- Covers the arm that holds a milk pitcher on a robot's hand. It carries no pitcher load.
- Datum: centre of the tool face; z outward, x up, y toward the pitcher.
- Tool plate: 57 mm spigot from z = 17 to 25, with a 1.5 mm O-ring in a 54.9 mm groove. M2.5 threads at z = 22.3, 160° and 200° from x. The adapter behind it is 62 mm across.
- Inside: a flat bar, y = ±4, x = −24.5 to 6.5, out to z = 99.
- A block bolted to the bar comes out toward the pitcher at x = −7, z = 77, as far as y = 20.5. Its foot is 16 × 40 mm with 2 mm corners. Its 22 × 46 mm rim presses a 2 mm foam gasket, 1.3 mm thick when pressed, toward y = 7.
- Splashed milk and steam; smooth to wipe.
- 200 a year; no mould is paid for below 300.

With 200 a year there is no mould, so the cover is printed in PA12 powder and painted. That also allows a closed, domed nose with a window in its flank in one piece.

It starts round at 62 mm, flush with the adapter, and narrows to a dome at z = 110. The wall is 2 mm measured across the axis, which is about 1.6 mm square to the slope just short of the tip, and the tip is solid from z = 102. Two countersunk screws hold the collar. Both sit on one side and pull it over, so the O-ring's gap is widest opposite them. A bore left as printed is only good to about ±0.3 mm. Meant to be 57.3 mm, it may come out at 57.6 mm, where that gap is 1.65 mm and the 1.5 mm O-ring doesn't seal, or at 57.0 mm, where the collar jams on the spigot. Even at exactly 57.3 mm, the gap is 1.35 mm and squeezes the O-ring by only 10%, and one that is 0.08 mm thin by half that. So the bore is printed at 56.5 mm, then turned to between 57.1 and 57.2 mm with a 0.5 mm chamfer, and kept free of paint. That leaves at most 1.25 mm opposite the screws, a squeeze of 17%. The model below shows the bore as turned, at 57.15 mm.

On the pitcher's side a notch starts at z = 39, with a flat floor at y = 7 for the gasket. That floor is 2.8 mm thick and lies 0.2 mm off the bar, so the gasket's pressure ends up on the bar and doesn't dent the cover. The window is 16.6 × 40.6 mm, 0.3 mm clear of the block's foot along the sides and 0.18 mm at the corners.

The notch starts that far back so that it can be wiped. The block's rim begins at z = 54, and a notch from z = 53 would leave a slot 1 mm wide and 13.5 mm deep, where milk stays and no cloth reaches. From z = 39 there are 15 mm for a finger in a cloth, and the notch's inner corner has a radius of 3 mm.

The part in build123d (millimetres):

```python
"""Pitcher fairing. Round in the flank, domed at the nose, and notched for the saddle, which is the block; the notch's floor lies 0.2 off the blade, which is the bar."""

from dataclasses import dataclass
from build123d import *

EDGE, LEAD_IN = 0.3, 0.5
CLEARANCE = {2.5: 2.9, 3: 3.4, 4: 4.5, 5: 5.5, 6: 6.6, 8: 9}
PITCH = {2: 0.4, 2.5: 0.45, 3: 0.5, 4: 0.7, 5: 0.8, 6: 1, 8: 1, 14: 1, 16: 1.5, 22: 1}  # fine from M8 on
ADAPTER_D, ADAPTER_L = 62, 17
SPIGOT_D, SPIGOT_L = 57, 8
TOOL_SEAT = ADAPTER_L + SPIGOT_L
FAIRING_WALL, FAIRING_SCREWS, FAIRING_SCREW_AT = 2, (160, 200), 2.7
JUG_FAIRING = [(ADAPTER_L, -31, 31, 31, 2), (33, -31, 30.5, 30.5, 2), (49, -31, 28.5, 29, 2), (65, -30.5, 24.5, 26.5, 2), (80, -30, 19.5, 23.5, 2), (91, -29.5, 15.5, 20.5, 2.05),
               (99, -28, 12.5, 17, 2.1), (104, -25, 10, 13.5, 2.1), (107.5, -20, 6, 9, 2.1), (109.5, -13.5, 0.5, 4.5, 2.05), (110, -8.5, -4.5, 1, 2)]
JUG_ROOM_END = 102
BLADE_T = 8
BLADE_END = 99
SADDLE_X, SADDLE_Z, SADDLE, SADDLE_FLAT = -7, 77, (22, 46), 7
SADDLE_RIM = 3
WIPE_GAP, WIPE_R = 15, 3  # room for a finger in a cloth between the notch's end and the saddle, and the radius in the notch's inner corner
DOWN = (Align.CENTER, Align.CENTER, Align.MAX)
ALONG_X = Rot(0, 90, 0)


class Round(float):
    """The radius of a rounded corner in a turned outline."""


@dataclass
class Holes:
    """Like holes. Each place lies on the face, with z out of it."""

    places: list
    d: float
    depth: float
    kind: str = "drill"  # or tap, ream
    blind: bool = False
    bore: tuple = None  # counterbore: diameter, depth
    sink: float = 0  # countersink's diameter

    @property
    def drill(self):
        return round({"tap": self.d - PITCH.get(self.d, 0), "ream": round(self.d - 0.2, 1)}.get(self.kind, self.d), 2)

    @property
    def drill_depth(self):
        return self.depth + ({"tap": 2 * PITCH.get(self.d, 0), "ream": 0.7}.get(self.kind, 0) if self.blind else 0)


def section(outline):
    """Half the section of a turned piece."""
    with BuildSketch(Plane.XZ) as half:
        Polygon(*[c[:2] for c in outline], align=None)
        for r, z, size in (c for c in outline if len(c) > 2):
            corner = half.vertices().sort_by_distance((r, z, 0))[0]
            fillet(corner, float(size)) if isinstance(size, Round) else chamfer(corner, size)
    return half.sketch


def drill(holes):
    """Cuts holes in the part that is being built."""
    for h in holes:
        steps = [(h.d, h.depth)] + [(h.drill, h.drill_depth)] * (h.drill_depth > h.depth) + [h.bore] * bool(h.bore)
        with Locations(*[place * Pos(0, 0, EDGE) for place in h.places]):
            for d, depth in steps:
                Cylinder(d / 2, depth + EDGE, align=DOWN, mode=Mode.SUBTRACT)
            if h.sink:
                Cone(0, h.sink / 2 + EDGE, h.sink / 2 + EDGE, align=DOWN, mode=Mode.SUBTRACT)


def fairing_screw_places(d):
    return [Rot(0, 0, angle) * Pos(d / 2, 0, TOOL_SEAT - FAIRING_SCREW_AT) * ALONG_X for angle in FAIRING_SCREWS]


def fairing_body(rows, wall=0):
    """Each section is four conic arcs; at a fullness of 2 they make a true ellipse, or a circle where both half widths are equal."""
    with BuildPart() as part:
        for z, low, high, half, full in rows:
            middle, a, b, bulge = (low + high) / 2, (high - low) / 2 - wall, half - wall, 2 * 0.5 ** (1 / full) - 1
            with BuildSketch(Plane.XY.offset(z)):
                with BuildLine():
                    for u, v in ((1, 1), (-1, 1), (-1, -1), (1, -1)):
                        Bezier(*[(middle + u * a, 0), (middle + u * a, v * b), (middle, v * b)][::u * v], weights=[1, bulge / (1 - bulge), 1])
                make_face()
        loft()
    return part.part


def fairing_room(rows, end):
    """The hollow of a fairing: the bore that goes over the tool plate, and the room before it, up to end."""
    bore = SPIGOT_D / 2 + 0.075  # as turned, to between 57.1 and 57.2 across; for the print it is SPIGOT_D / 2 - 0.25
    with BuildPart() as part:
        add(fairing_body([row for row in rows if row[3] > 4 * FAIRING_WALL], FAIRING_WALL))
        split(bisect_by=Plane.XY.offset(end), keep=Keep.BOTTOM)
        split(bisect_by=Plane.XY.offset(TOOL_SEAT))
        revolve(section([(0, ADAPTER_L), (bore + LEAD_IN, ADAPTER_L), (bore, ADAPTER_L + LEAD_IN), (bore, TOOL_SEAT), (0, TOOL_SEAT)]), Axis.Z)
    return part.part


def fairing_holes():
    return [Holes(fairing_screw_places(ADAPTER_D), CLEARANCE[2.5], 3, sink=5.9)]


def clamp_place(y):
    """The saddle's frame: z toward the pitcher, y back toward the wrist."""
    return Pos(SADDLE_X, y, SADDLE_Z) * Rot(-90, 0, 0)


SADDLE_FOOT = (SADDLE[0] - 2 * SADDLE_RIM, SADDLE[1] - 2 * SADDLE_RIM, 2)

notch, corner = SADDLE_Z - SADDLE[1] / 2 - WIPE_GAP, (Align.CENTER, Align.MIN, Align.MIN)
with BuildPart() as room:
    add(fairing_room(JUG_FAIRING, JUG_ROOM_END))
    with Locations((0, BLADE_T / 2 + 0.2, notch - FAIRING_WALL)):
        Box(ADAPTER_D, ADAPTER_D, BLADE_END, align=corner, mode=Mode.SUBTRACT)
with BuildPart() as part:
    add(fairing_body(JUG_FAIRING))
    add(room.part, mode=Mode.SUBTRACT)
    drill(fairing_holes())
    with BuildSketch(Plane.YZ):  # the notch; its other three rounded corners lie outside the fairing
        with Locations((SADDLE_FLAT, notch)):
            RectangleRounded(ADAPTER_D, BLADE_END, WIPE_R, align=(Align.MIN, Align.MIN))
    extrude(amount=ADAPTER_D / 2, both=True, mode=Mode.SUBTRACT)
    with BuildSketch(clamp_place(0)):  # the saddle's window
        RectangleRounded(*[size + 0.6 for size in SADDLE_FOOT])
    extrude(amount=SADDLE_FLAT, mode=Mode.SUBTRACT)

result = part.part
```
